Design the plate that joins the four moving corners of an alignment stage and carries the work table above it. Dimensions are from its centre, x to the right and y to the rear.

- Below, at x 200 and y 110 either side, stand four pivots. Each has a 35 boss with a pilot of 20 diameter, 5 high, and six M3 threads on a 28 circle.
- Above, four M12 threaded posts at x 150 and y 135 either side carry the table and set its height.
- An air cylinder hangs under the centre: four M5 threads, 22 square, and a 10 rod that passes up.
- Two 8 mm guide rods run at x 70 either side, in flanged plastic bushes of 10 outside.
- Two 6 mm hoses come up at x 44, y -65 and -115.

The table is pressed with up to 645 N, at worst 230 from the centre along x. The plate shifts 9 mm each way, and turns up to 2.6 degrees about its rear left pivot, inside a deck opening 560 wide. Four are needed yearly.

Flat precision plate in 6061-T6, 12 thick, saves milling the faces; only outline, bores and threads are cut, and it is then black anodised. At 500 x 310 it reaches past all four pivots and posts, and still has 21 mm to the deck opening at full shift. A full turn on top of that moves its centre 5 mm further across and its corners 6 further out, which leaves 10.

Pressed at one end, the two near posts take 645 x 380 / 300 = 817 N, or 409 N each, 56 mm from their pivots. Across a pivot, the bore and two sunk screws leave a strip as wide as the 35 boss a section modulus of 250 mm³. Even that strip alone then sees 23 N m / 250 mm³ = 92 N/mm², and 6061-T6 yields at 240, so 12 mm is ample. It also gives the M12 threads one full diameter.

The pivots' pilots enter 20 bores, 6 deep, from below. These bores fix the positions, and the M3 screws only clamp. All screw heads are sunk, which keeps the top clear for whatever the rods lift. The rod passes through a 13 hole and the bushes sit in 10 bores. The hose holes are 18, so the hoses can bend without chafing.

The model, in build123d:

```python
"""Stage plate."""

import math
from types import SimpleNamespace
from build123d import *

UP = (0, 0, 1)
DOWN = (0, 0, -1)
HIGH = (Align.CENTER, Align.CENTER, Align.MAX)


def corners(dx, dy, x=0, y=0):
    return [(x + i * dx / 2, y + j * dy / 2) for i in (-1, 1) for j in (-1, 1)]


def circle(pcd, angles, x=0, y=0):
    return [(x + pcd / 2 * math.cos(math.radians(a)), y + pcd / 2 * math.sin(math.radians(a))) for a in angles]


def at_z(points, z):
    return [(x, y, z) for x, y in points]


def placed(frame, points):
    """Points of a frame, flat or in space, in the coordinates that the frame is given in."""
    return [tuple(round(v, 4) for v in (frame * Pos(*p)).position) for p in points]


SIX = (0, 60, 120, 180, 240, 300)
CLEAR = {2: 2.4, 3: 3.4, 4: 4.5, 5: 5.5, 6: 6.6, 8: 9, 10: 11, 12: 13.5}  # ISO 273 clearance holes
SINK = {2: 4.2, 3: 6.5, 4: 8, 5: 10, 6: 11, 8: 14}  # counterbores for socket heads
LEAD_IN = 0.5  # chamfer of seats, pilots and shaft ends
PIVOT_X, PIVOT_Y = 200, 110
MODULES = {"x": Location((-PIVOT_X, PIVOT_Y, 0), 180), "y1": Location((-PIVOT_X, -PIVOT_Y, 0), 270), "y2": Location((PIVOT_X, PIVOT_Y, 0), 90), "idle": Location((PIVOT_X, -PIVOT_Y, 0), 270)}
PIVOT = SimpleNamespace(bore=20, d=70, b=12, track=41.5, inner=circle(28, SIX), outer=circle(57, SIX), sink=3.3)
BOSS_PILOT = 5
STAGE_PLATE, STAGE_PLATE_T = (500, 310), 12
ADJUSTERS = corners(300, 270)
GROOVES = ((240, 130), (420, 230))
TABLE_PORTS = [(0, -size[1] / 2) for size in GROOVES]
HOSE_WAYS, HOSE_WAY_D = [(44, y) for _, y in TABLE_PORTS], 18  # down through the stage plate
LIFT_RODS = [(-70, 0), (70, 0)]
BUSH_D = 10
CYLINDER = SimpleNamespace(side=35.5, length=47, holes=corners(22, 22), rod=10, out=6, ports=(8, 40))  # ISO 21287, 20 x 10


def facing(way):
    return Location(Plane((0, 0, 0), z_dir=way))


def holes(points, d, depth, way=UP):
    """Round holes into a face that looks along way. A thread is drawn at its major diameter."""
    if points:
        with Locations(*[Pos(*p) * facing(way) for p in points]):
            Cylinder(d / 2, depth, align=HIGH, mode=Mode.SUBTRACT)


def counterbores(points, m, sink, depth, way=UP):
    holes(points, CLEAR[m], depth, way)
    holes(points, SINK[m], sink, way)


def seat(point, d, depth, way=UP):
    """A fitted bore with its lead-in."""
    holes([point], d, depth, way)
    with Locations(Pos(*point) * facing(way)):
        Cone(d / 2 - LEAD_IN, d / 2 + LEAD_IN, 2 * LEAD_IN, align=HIGH, mode=Mode.SUBTRACT)


def pad(size, radius, z, at=(0, 0), mode=Mode.ADD):
    """A rounded rectangle between two heights."""
    with BuildSketch(Plane.XY.offset(min(z))) as outline:
        with Locations(at):
            RectangleRounded(*size, radius)
    extrude(outline.sketch, abs(z[1] - z[0]), mode=mode)


t = STAGE_PLATE_T
with BuildPart() as plate:
    pad(STAGE_PLATE, 20, (0, t))
    for module in MODULES.values():
        seat(tuple(module.position), PIVOT.bore, BOSS_PILOT + 1, DOWN)
        counterbores(placed(module, at_z(PIVOT.inner, t)), 3, 3.5, t)
    holes([(0, 0, t)], 13, t)
    counterbores(at_z(CYLINDER.holes, t), 5, 5.5, t)
    for at in LIFT_RODS:
        seat((*at, t), BUSH_D, t)
    holes(at_z(ADJUSTERS, t), 12, t)
    holes(at_z(HOSE_WAYS, t), HOSE_WAY_D, t)

result = plate.part
```
